We need a conducting plane under the satellite antenna of a robotic mower. It shields the antenna from the electronics below and steadies its reception at 1.2 to 1.6 GHz.

Datum: the antenna's axis, on the flat top of the plastic lid.
- The plane lies on the lid. The receiver, 60 mm across, stands on it.
- Two 3.5 mm screws pass through the receiver's foot into the lid, 36 mm either side of the axis.
- Posts and a vent on the lid leave a free circle of 54.5 mm radius.

It carries only the 80 g receiver. The place is under a cover but outside the sealed room, so it gets damp. Make it as wide as the room allows. 30,000 a year.

The antenna wants width and a conducting surface; strength hardly matters. A round disc of 104 mm fills the free circle and leaves 2.5 mm to the nearest post.

Galvanised steel sheet of 0.61 mm is enough. At 1.575 GHz the current runs in the outer 3 µm or so, which lies within the zinc, so copper or thick aluminium would add cost and no reception. The zinc also protects the cut edge in the damp.

Two 3.9 mm holes at 36 mm from the centre let the receiver's own screws clamp the disc, so it needs no fixings of its own. With a plain round edge and no bends, one press stroke blanks and pierces it, and the holes keep their place to the edge. It weighs about 41 g.

CAD program (build123d, mm):

```python
"""Ground plane."""

from build123d import *

HOLE = 3.9
ANTENNA_AT, GROUND_PLANE, ANTENNA_SCREWS = (0, 48), 104, [(-36, 48), (36, 48)]
GROUND_SHEET = 0.61
ANTENNA_HOLES = [(x - ANTENNA_AT[0], y - ANTENNA_AT[1]) for x, y in ANTENNA_SCREWS]

with BuildPart() as plane:
    with BuildSketch():
        Circle(GROUND_PLANE / 2)
        with Locations(*ANTENNA_HOLES):
            Circle(HOLE / 2, mode=Mode.SUBTRACT)
    extrude(amount=GROUND_SHEET)

result = plane.part
```
